A lid closes the breaker's two accessory pockets and forms the raised front that shows through the switchboard's cover. That cover's back is 71 mm from the mounting plate. Its window is 46 mm high, centred at height 65, and no opening inside it may exceed 2.5 mm. Depths are from the plate, heights from the breaker's lower end, widths from its middle.

- Seat: depth 65, heights 42.5 to 112.5, 75.6 mm wide. Pilots for 3.5 mm screws at ±10.75, height 107.5. Slots 6.6 × 2.4 mm through the 2 mm deck at ±22, from height 42.5 up. In the middle the deck is open from height 42.5 to 98: 17.8 mm wide, but 28 mm from height 49.1 to 87.5.
- Handle: pivot at depth 40.5, height 58.5; grip 14.7 mm wide; skirt of 31.5 mm radius, 17.2 mm wide. It swings from 10° below level to 28° above.
- Trip button: 2.8 mm square at +10.4, height 46.2; its collar rests against the lid at depth 72.
- Snap-in panel: 20.2 × 7 mm, 1.2 mm thick, height 93.5. Its two legs, 4.6 mm wide and 11 mm over both, catch 7.5 mm behind its face.
- Accessory wires leave sideways at heights 92 to 103.

Make 200,000 a year.

The window and the moving handle set this lid's shape. The raised part is 44.9 mm high, which leaves about 0.5 mm above and below in the 46 mm window. Above it the lid drops to depth 70, 1 mm behind the switchboard's cover.

The handle's slot is 16 mm wide, so each side of the grip has about 0.65 mm. Behind the slot, a hollow of 31.8 mm radius lets the skirt pass with 0.3 mm to spare, and the skirt closes what the grip leaves open. The button's hole is 3.2 mm square. The boss round it ends at depth 72 and stops the collar.

I chose injection-moulded PC V0, which is tough enough for small hooks. Two of them, 3 mm wide, catch 0.35 mm under the deck, and two screws hold the upper end. The hooks' barbs stand out past the lid's lower face, so a stepped parting forms them without slides.

Most walls are about 2 mm. At the wire exits they thin to 1 mm, to be knocked out where an accessory is fitted.

The part in build123d (millimetres):

```python
"""Accessory cover."""

from math import radians, tan
from build123d import *

CUT, BOTH, DRAFT = Mode.SUBTRACT, (-1, 1), 0.5
PITCH = 25.4
HEIGHT = 130
DEPTH = 70
WALL = 2
HALF, MIDDLE = 1.5 * PITCH, HEIGHT / 2
BAY = 17.5
TOP = HEIGHT - BAY
DECK = 65
RECESS = (90, 105)
LID_SCREWS, LID_SCREW_SEAT = [(s * 10.75, 107.5) for s in BOTH], 67
LID_HALF, LID_HOOK_X = 37.8, 22
NOSE, NOSE_FACE, NOSE_EDGE = 45, 76.1, 75.2  # raised front, for a cover window of 46
NOSE_LOW, NOSE_HIGH = MIDDLE - NOSE / 2, MIDDLE + NOSE / 2
WINDOW_X, WINDOW_Z, RAIL_X, RAIL_CROWN = 8, 15.8, 12, 1.6
UPPER_PANEL, UPPER_PANEL_AT = (20.2, 7), Location((0, 93.5, DEPTH))
PANEL_T, PANEL_LEG, PANEL_GRIP, PANEL_LEG_WIDE = 1.2, 7.5, 5.5, 4.6  # snap legs
BUTTON_X = 10.4
BUTTON_Z = 46.2
BUTTON = 2.8
COLLAR = (70.8, 72)
PIVOT = Vector(40.5, 58.5)
SKIRT_R = 31.5


def outline(points, r=0):
    """A polygon with rounded corners. A corner is a point, or (point, its own radius)."""
    corners = [(p, r) if isinstance(p, Vector) or isinstance(p[0], (int, float)) else p for p in points]
    with BuildSketch() as s:
        Polygon(*[Vector(p) for p, _ in corners], align=None)
        for p, radius in corners:
            if radius:
                fillet(s.vertices().sort_by_distance(Vector(p))[0], radius)
    return s.face() if s.face().normal_at().Z > 0 else -s.face()


def drafted(face, z, mode=Mode.ADD, draft=DRAFT):
    """Extrudes a face from z[0] to z[1], narrowing by the draft."""
    solid = Solid.extrude(face, (0, 0, abs(z[1] - z[0])))
    solid = solid.draft(solid.faces().sort_by(Axis.Z)[1:-1], Plane.XY, draft)
    add(Pos(Z=z[0]) * (solid if z[1] > z[0] else solid.mirror(Plane.XY)), mode=mode)


def block(x, y, z, mode=Mode.ADD, r=0):
    (x0, x1), (y0, y1) = sorted(x), sorted(y)
    drafted(outline([(x0, y0), (x1, y0), (x1, y1), (x0, y1)], r), z, mode)


def peg(at, d, z, mode=Mode.ADD, draft=DRAFT):
    high = z[1] - z[0]
    add(Solid.make_cone(d / 2, d / 2 - abs(high) * tan(radians(draft)), abs(high),
                        Plane(Vector(at) + (0, 0, z[0]), z_dir=(0, 0, high))), mode=mode)


def box(x, y, z, mode=Mode.ADD):
    low, high = zip(sorted(x), sorted(y), sorted(z))
    add(Pos(low) * Solid.make_box(*(Vector(high) - Vector(low))), mode=mode)


def rod(at, d, z, mode=Mode.ADD):
    add(Pos(Vector(at) + (0, 0, min(z))) * Solid.make_cylinder(d / 2, abs(z[1] - z[0])), mode=mode)


def across(face, half, mode=Mode.ADD):
    """Extrudes a (depth, height) profile to both sides of a piece that is seen from the front."""
    add(Solid.extrude(Plane.ZY.offset(half) * face, (2 * half, 0, 0)), mode=mode)


def pm(half, centre=0):
    return centre - half, centre + half


def panel_boss(long, wide):
    block(pm(long / 2 + 2.4), pm(wide / 2 + 1.4), (0, -PANEL_T - 1.6), CUT)
    block(pm(PANEL_GRIP + 1.6), pm(PANEL_LEG_WIDE / 2 + 1.8), (0, -PANEL_LEG + 0.05), CUT)


def panel_seat(long, wide):
    box(pm(long / 2 + 0.25), pm(wide / 2 + 0.25), (-PANEL_T, 0), CUT)
    block(pm(PANEL_GRIP + 0.15), pm(PANEL_LEG_WIDE / 2 + 0.25), (0, -PANEL_LEG - 2), CUT)


def lid_hollow():
    with BuildPart() as p:
        block(pm(LID_HALF - WALL), (NOSE_LOW + 1.4, TOP - WALL), (DECK, DEPTH - WALL), r=0.5)
        block(pm(LID_HALF - WALL), (NOSE_LOW + 1.4, NOSE_HIGH - WALL), (DECK, NOSE_EDGE - 1.5), r=0.5)
        block(pm(WINDOW_X + 1.8), pm(WINDOW_Z + 1.3, MIDDLE), (NOSE_FACE, DECK), CUT)
        with Locations((0, PIVOT.Y, PIVOT.X)):
            Cylinder(SKIRT_R + 0.3, 2 * WINDOW_X + 4, rotation=(0, 90, 0))
        box(pm(HALF), (0, HEIGHT), (0, DECK), CUT)
        block(pm(LID_HALF - 1.05), (RECESS[0] + 2, RECESS[1] - 2), (DECK, DEPTH - WALL))  # knock-outs for wires
        box(pm(2.9, BUTTON_X), pm(2.9, BUTTON_Z), (COLLAR[1], NOSE_FACE), CUT)
        for at in LID_SCREWS:
            peg(at, 10, (DEPTH, DECK), CUT)
        with Locations(UPPER_PANEL_AT):
            panel_boss(*UPPER_PANEL)
    return p.part


low, high = pm(WINDOW_Z + 0.4, MIDDLE)
with BuildPart() as p:
    block(pm(LID_HALF), (NOSE_LOW + 0.1, TOP), (DECK, NOSE_FACE), r=0.5)
    across(outline([(DECK, NOSE_LOW), (NOSE_EDGE, NOSE_LOW), (NOSE_FACE, low), (NOSE_FACE, high), (NOSE_EDGE, NOSE_HIGH - 0.1),
                    (DEPTH, NOSE_HIGH), (DEPTH, TOP + 1), (DECK, TOP + 1)]), HALF, Mode.INTERSECT)
    with BuildSketch(Plane.ZY):  # crowned rails beside the handle
        with BuildLine():
            ThreePointArc((NOSE_FACE, low), (NOSE_FACE + RAIL_CROWN, MIDDLE), (NOSE_FACE, high))
            Line((NOSE_FACE, low), (NOSE_FACE, high))
        make_face()
    extrude(amount=RAIL_X, both=True)
    with Locations(UPPER_PANEL_AT):
        block(pm(PANEL_GRIP + 1.6), pm(PANEL_LEG_WIDE / 2 + 1.8), (0, -PANEL_LEG + 0.05))
    add(lid_hollow(), mode=CUT)
    block(pm(WINDOW_X), pm(WINDOW_Z, MIDDLE), (NOSE_FACE + 2, DECK), CUT)
    block(pm(BUTTON / 2 + 0.2, BUTTON_X), pm(BUTTON / 2 + 0.2, BUTTON_Z), (NOSE_FACE, COLLAR[1]), CUT)
    box((-35, -19.2), (83.3, NOSE_HIGH + 1), (NOSE_EDGE - 0.2, NOSE_FACE), CUT)  # label recess
    for at in LID_SCREWS:
        rod(at, 7.2, (DEPTH, LID_SCREW_SEAT), CUT)
        rod(at, 3.8, (DEPTH, DECK), CUT)
    with Locations(UPPER_PANEL_AT):
        panel_seat(*UPPER_PANEL)
        box((0, 11.5), (-3.75, 2.1), (-PANEL_T, 0), CUT)
    with Locations(*[(s * LID_HOOK_X, NOSE_LOW + 0.1, DECK) for s in BOTH]):  # hooks
        across(outline([(0, 0), (0, 1.3), (-4, 1.3), (-4, 0.4), (-2.5, -0.45), (-2.05, -0.45), (-2.05, 0)]), 1.5)

result = p.part
```
